An operator moves the lower limit of a gauge by pushing this pin round the dial's axis at 15.2 mm radius. It also ties two brass levers, each 0.6 mm thick, into one hand. Heights are from the front face of the upper lever, which has a 2.08 mm hole; the lower lever has its front face at -5.0 mm and a 1.48 mm hole, and nothing may stand out behind it. Pressed in, the setting arm sweeps with its lower edge at 6.9 mm; released, that edge rises to 9.3 mm and must pass over the pin. The push is about 1 N, and up to 5 N when the hand is driven against its stop. The joints are permanent and the hand is live, in dry air. Quantity: 20,000 a year.

The top is at 8.5 mm. The pressed arm then overlaps the pin by 1.6 mm, and the released arm clears it by 0.8 mm.

Going down, the diameters act as gauges. A 3.2 mm collar, 1 mm thick, rests on the upper lever. A 2 mm shank passes through it and ends in a step at -5.0 mm, which seats on the lower lever and sets the spacing with no separate tube. A 1.4 mm tail, 0.6 mm long, ends flush behind. Both levers are soldered on, so the pin is brass, nickel plated.

The pushed part is 1.6 mm in diameter. At its collar, 5 N on a lever of 7.5 mm gives 37.5 / 0.40 = 94 MPa, which work-hardened brass carries. A stepped pin like this is cold headed from wire, quickly and without chips.

The part in CadQuery (millimetres):

```python
"""Min pin."""

import cadquery as cq

BASE_FRONT = -1.5
STOREY = 7
DISC_T = 2
SHEET_T = 0.8
LEVELS = [BASE_FRONT + n * STOREY for n in range(4)]
ROOM = STOREY - SHEET_T - DISC_T
TERMINAL_Z = LEVELS[2] + SHEET_T
SET_T = 0.6
SET_LIFT = 5
WAVE_H = 0.4
TAB_T = 0.3
POST_FLANGE_H = ROOM - 2 * SET_T - TAB_T - WAVE_H
CARRIER_Z = [TERMINAL_Z + POST_FLANGE_H + SET_T / 2 + n * (SET_T + TAB_T + WAVE_H) for n in range(2)]
MIN = 0
SET_PIN_D = 1.6
SET_PIN_TOP = 29.7
SET_PIN_SHANK, SET_PIN_TAIL = 2, 1.4  # the step between them spaces the lower lever from the upper one

pin_top = SET_PIN_TOP - CARRIER_Z[MIN] - SET_LIFT - SET_T / 2

result = (
    cq.Workplane("XY", origin=(0, 0, -SET_LIFT - SET_T))
    .circle(SET_PIN_TAIL / 2)
    .extrude(SET_T)
    .faces(">Z")
    .workplane()
    .circle(SET_PIN_SHANK / 2)
    .extrude(SET_LIFT)
    .faces(">Z")
    .workplane()
    .circle(3.2 / 2)
    .extrude(1)
    .faces(">Z")
    .workplane()
    .circle(SET_PIN_D / 2)
    .extrude(pin_top - 1)
)
```
